Please design the wall that closes the front of a small tracked robot's sealed hull. The hull rides 100 mm above the ground and meets stones and soft banks nose first, so the wall should ride up on them and not dig in.

Heights are from the hull's underside, lengths from its foremost face.
- Side walls: mild steel, inner faces 396 mm apart. Their front edges will be cut to suit your outline.
- Floor: 2 mm mild steel, front edge 50 mm back.
- Deck frame: lies on top at 112 mm.
- A nose plate meets the foremost face along a level line at 70 mm and needs an upright surface there.

With both tracks at peak pull the robot can push against an obstacle with about 1,000 N. The joints must keep out hosed water and mud. We need 200 a year.

The wall has to be upright where the nose plate lands and sloped below, so one sheet with one fold does both jobs. There is then no seam across the bow where stones strike.

I use 2 mm mild steel S235, laser cut and folded, because it welds directly to the steel floor, sides and deck frame. The sheet is 396 mm wide and fits between the side walls.

The upright part runs from 112 mm down to a fold at 60 mm, which leaves 10 mm below the nose plate's line for its weld. From there the sheet slopes back 48 mm while it drops 58 mm, and its inner face meets the top front edge of the floor. That is about 40 degrees from upright, enough to turn a push into some lift.

The inside bend radius is 2 mm, equal to the thickness. There are no holes, so the only leak paths are the welds round the edge.

The model, in CadQuery:

```python
"""Front wall."""

import math
import cadquery as cq

SHEET_T = 2
HULL_X = 200
WALL_H = 112
HULL_FRONT = -305
FLOOR_FRONT, BOW_H = -255, 60  # sloped bow

inside = HULL_X - SHEET_T
bow_y = FLOOR_FRONT - HULL_FRONT
lean = math.atan2(bow_y - SHEET_T, BOW_H - SHEET_T)  # of the bow, from vertical
outer_bend_z = BOW_H - SHEET_T * math.tan(lean / 2)

wall = (
    cq.Workplane("YZ")
    .polyline(
        [
            (SHEET_T, WALL_H),
            (0, WALL_H),
            (0, outer_bend_z),
            (bow_y - SHEET_T * math.cos(lean), SHEET_T - SHEET_T * math.sin(lean)),
            (bow_y, SHEET_T),
            (SHEET_T, BOW_H),
        ]
    )
    .close()
    .extrude(inside, both=True)
)

# bent with an inside radius of the sheet's thickness
wall = wall.edges(cq.selectors.NearestToPointSelector((0, SHEET_T, BOW_H))).fillet(SHEET_T)
wall = wall.edges(cq.selectors.NearestToPointSelector((0, 0, outer_bend_z))).fillet(2 * SHEET_T)

result = wall
```
